A payload tray hangs under two parallel rails below a drone. At each corner one part joins tray and rail. Datum: the rail's axis, y outward, z up.

- Rail: carbon tube, 12 mm outside with a 1 mm wall. It must be gripped without crushing, and the tray must come free to be shifted along it.
- Tray: 1.52 mm sheet with its upper face at z = -14, and 3.4 mm holes at y = ±9.5.
- Only the tray's underside can be reached with a key.
- The aircraft's hub plate lies at z = 20.
- Load: in a hard landing 75 N on the tray, downward or along the rail. One corner may take most of it.
- 200 a year.

Both jobs, holding the tray and gripping the rail, must be done from below. I let one screw do both.

The part is an 8 mm thick block of 6061-T6, milled to 27 x 23 mm with a 12 mm bore. A 1.5 mm slit opens the bore on the outer side. The outer tray screw, M3 x 25, passes freely through the lower jaw and threads into the upper one. It draws the jaws together and pulls the tray up at once. Slackening it frees the rail.

The inner screw only holds the tray. It enters an M3 thread 8 mm deep from the foot, and 3 mm of metal is left between that hole and the bore.

The bore fits the tube all round, so the grip is spread over its thin wall. The top ends at z = 9, well below the hub plate. That leaves about 8 mm of thread above the slit, nearly three diameters.

The model, in build123d:

```python
"""Tray clamp. The tray's outer screw crosses the slit and pinches the rail."""

from build123d import *

M3, M3_CORE, M3_CLEAR = 3, 2.5, 3.4
CLAMP_T = 8
CLAMP_CORNER = 1
RAIL_D = 12
TRAY_DROP = 14
TRAY_CLAMP_W, TRAY_CLAMP_TOP, TRAY_CLAMP_SCREWS, TRAY_CLAMP_SLIT, TRAY_CLAMP_THREAD = 27, 9, 19, 1.5, 8
UP = (Align.CENTER, Align.CENTER, Align.MIN)
DOWN = (Align.CENTER, Align.CENTER, Align.MAX)


def tray_clamp_outline():
    with BuildSketch(Plane.YZ) as outline:
        with Locations((0, -TRAY_DROP)):
            RectangleRounded(TRAY_CLAMP_W, TRAY_DROP + TRAY_CLAMP_TOP, 2 * CLAMP_CORNER, align=(Align.CENTER, Align.MIN))
        Circle(RAIL_D / 2, mode=Mode.SUBTRACT)
    return outline.sketch


outline = tray_clamp_outline()
with BuildPart() as clamp:
    extrude(outline, CLAMP_T / 2, both=True)
    with Locations((0, TRAY_CLAMP_W / 2)):
        Box(CLAMP_T, TRAY_CLAMP_W, TRAY_CLAMP_SLIT, mode=Mode.SUBTRACT)
    with Locations((0, TRAY_CLAMP_SCREWS / 2)):
        Hole(M3 / 2)
        Cylinder(M3_CLEAR / 2, TRAY_DROP, align=DOWN, mode=Mode.SUBTRACT)
    with Locations((0, -TRAY_CLAMP_SCREWS / 2, -TRAY_DROP)):
        Cylinder(M3 / 2, TRAY_CLAMP_THREAD, align=UP, mode=Mode.SUBTRACT)
        Cylinder(M3_CORE / 2, TRAY_CLAMP_THREAD + 2, align=UP, mode=Mode.SUBTRACT)

result = clamp.part
```
